- A soft facing on the lower bar of a plastering machine's trowel frame, on the side toward the wet wall.
- The bar is aluminium, 25 mm square and 1,250 mm long. Datum: the upper edge of its front face.
- Three upright facings, 20 mm wide, come down to that edge and should run on into this one.
- The blade's working edge stands 18 mm ahead of the bar; this part must stay well behind it.
- Two flush M8 screw heads, 18 mm across, lie at mid-height of the bar, 152.5 mm each side of the middle. They are seldom undone.
- No load beyond light rubbing. Wet, alkaline mortar, wiped off daily.
- 200 a year.

This is a plain strip, 1,250 × 12 × 2 mm, in NBR rubber. It is cut from sheet, which needs no tool at this number, and its corners have a 1 mm radius.

It is as long as the bar and lies flush with the bar's upper edge, so the upright facings meet it without a gap. At 2 mm thick it stays 16 mm behind the blade's edge.

Glue holds it. Screws would leave heads facing the wall and pockets for mortar, and the only load is light rubbing.

The 12 mm width has a drawback: the strip covers the upper half of the two M8 heads. It has to be glued on after those screws are tight, and peeled back at two places if they ever come out. As they are seldom undone, that is accepted.

The part in FreeCAD (millimetres):

```python
"""Lower facing. Its origin is the middle of the glued face, 6 mm below the bar's upper edge; y points up and z toward the wall."""

import FreeCAD as App
import Part
from FreeCAD import Vector

RAIL_L = 1250
FACING_T = 2
FACING_NARROW = 12


def make_lower_facing():
    box = Part.makeBox(RAIL_L, FACING_NARROW, FACING_T, Vector(-RAIL_L / 2, -FACING_NARROW / 2, 0))
    upright = [e for e in box.Edges if abs(e.CenterOfMass.z - FACING_T / 2) < 1e-6]
    return box.makeFillet(1, upright)


result = make_lower_facing()
Part.show(result)
```
